Users of a collet indexer screw chucks onto its spindle nose. When they work with collets instead, the bare thread needs a cover against chips, coolant and knocks.

Heights are from the spindle's shoulder face:
- The shoulder is 68 mm across, with a flat face out to 67 mm. The cover seats on it.
- A plain pilot, 55.96 mm across, runs up to 13 mm.
- The thread, 55.56 × 2.54 mm (2-3/16 in × 10), runs from 18 mm to the end of the nose at 31 mm.
- Nothing may stand out past the nose, because cutters work close to the collet.
- The cover turns with the spindle and should run true.
- It comes off whenever a chuck goes on. A spanner with a 6 mm pin must be able to free it if it sticks.
- 500 a year, one on each indexer.

The cover has to protect a thread, run true and come off again, so it is a plain threaded ring, turned in C45. Seat face, pilot bore and thread are all reached from one end and can be cut in one chucking.

The pilot bore is 56 mm, which leaves 0.04 mm of play and centres the ring better than the thread would. It is also wider than the thread, so it passes over the nose, and the threading tool runs out into it without a relief groove.

At 31 mm high the ring ends level with the nose. Its 75 mm outside gives a 9.5 mm wall round the pilot. That is enough for a blind spanner hole, 6.5 mm across and 5 mm deep, with 4.5 mm of steel left behind it, so no chips get through to the pilot. The hole's mouth is countersunk, and the ring's edges are chamfered.

CAD program (CadQuery, mm):

```python
"""Nose protector."""

import cadquery as cq

SPINDLE_L = 151
NOSE_D = 55.56
PILOT_D = 56
SHOULDER_TO = 120
PROTECTOR_D, PROTECTOR_H, PROTECTOR_PILOT = 75, SPINDLE_L - SHOULDER_TO, 17
SPANNER_D = 6.5
SPANNER_SINK = 8.5
SPANNER_DEPTH = 5
SPANNER_Z = 16.5


def section(outside, inside):
    """Half section of a round piece; both outlines are (diameter, height), from the bottom up."""
    return cq.Workplane("XZ").polyline([(d / 2, z) for d, z in [*outside, *reversed(inside)]]).close()


PROTECTOR_OUTSIDE = [(PROTECTOR_D - 2, 0), (PROTECTOR_D, 1), (PROTECTOR_D, PROTECTOR_H - 2.5), (PROTECTOR_D - 3, PROTECTOR_H)]
PROTECTOR_BORE = [(PILOT_D + 2, 0), (PILOT_D, 1), (PILOT_D, PROTECTOR_PILOT), (NOSE_D, PROTECTOR_PILOT + 0.2),
                  (NOSE_D, PROTECTOR_H - 1.5), (NOSE_D + 3, PROTECTOR_H)]


protector = (
    section(PROTECTOR_OUTSIDE, PROTECTOR_BORE)
    .revolve(360, (0, 0, 0), (0, 1, 0))
    .copyWorkplane(cq.Workplane("ZX", origin=(0, PROTECTOR_D / 2, SPANNER_Z)))
    .pushPoints([(0, 0)])
    .cskHole(SPANNER_D, SPANNER_SINK, 90, depth=SPANNER_DEPTH)
)

result = protector
```
